Ordinary microplates should sit 7 mm higher in a reader's drawer, closer to the lens; deep plates use the drawer without this insert. It lies loose in a nest of 128.4 x 86.2 mm, on a ledge around a 122 x 80 mm window, and the plate (127.76 x 85.48 mm, up to 0.3 kg) stands on it. Light passes vertically through all 384 wells, whose outermost axes lie 51.75 and 33.75 mm from the nest's centre. At one corner a latch nose swings in and takes up about 7 mm along each side; it has to press on the plate and not on the insert. Users lift it out with gloved fingers and wipe it with 70% ethanol, at temperatures up to 60 °C. One goes with each of 1,000 readers a year.

Height decides where the plate sits, so a flat, stiff frame is milled from 6061 plate to 7 mm and anodised, which stands up to ethanol. Moulding would need a tool for a part this simple.

The outside is 127.8 x 85.6 mm, which leaves 0.6 mm of play in the nest: loose enough to lift out, close enough to stay under the plate. The window is 115 x 72.5 mm. With all parts centred, its edge lies 2.5 mm or more from the axis of the outermost wells, of which play can take 0.7 mm, and the R 4.5 corners suit an end mill and keep clear of them too. What remains is a frame about 6.5 mm wide, weighing some 49 g.

One corner is cut off by 8.5 mm, so the latch passes the frame and reaches the plate. The other corners are rounded to 3.2 mm, and the upper edges have a 0.5 mm chamfer.

The part in OpenSCAD (millimetres):

```openscad
// Adapter.

$fn = 96;

ADAPTER = [127.8, 85.6, 7];
ADAPTER_WINDOW = [115, 72.5];
CUT_CORNER = 8.5;

corner_radius = 3.2;
window_radius = 4.5;
edge_chamfer = 0.5;
eps = 0.01;

w = ADAPTER[0];
d = ADAPTER[1];
h = ADAPTER[2];
c = CUT_CORNER;

outline = [
    [-w / 2 + c, -d / 2],
    [w / 2, -d / 2],
    [w / 2, d / 2],
    [-w / 2, d / 2],
    [-w / 2, -d / 2 + c]
];

// The rounded outline, drawn in by inset.
module plate(inset = 0) {
    offset(r = corner_radius - inset)
        offset(delta = -corner_radius)
            polygon(outline);
}

// The rounded window, widened by grow on every side.
module window(grow = 0) {
    offset(r = window_radius + grow)
        square([ADAPTER_WINDOW[0] - 2 * window_radius,
                ADAPTER_WINDOW[1] - 2 * window_radius], center = true);
}

module body() {
    hull() {
        linear_extrude(h - edge_chamfer) plate();
        linear_extrude(h) plate(edge_chamfer);
    }
}

// passes the beam of all 384 wells
module window_cutter() {
    translate([0, 0, -1])
        linear_extrude(h + 2) window();

    // chamfer around the top of the window
    hull() {
        translate([0, 0, h - edge_chamfer - eps])
            linear_extrude(eps) window(-eps);
        translate([0, 0, h + eps])
            linear_extrude(eps) window(edge_chamfer + eps);
    }
}

difference() {
    body();
    window_cutter();
}
```
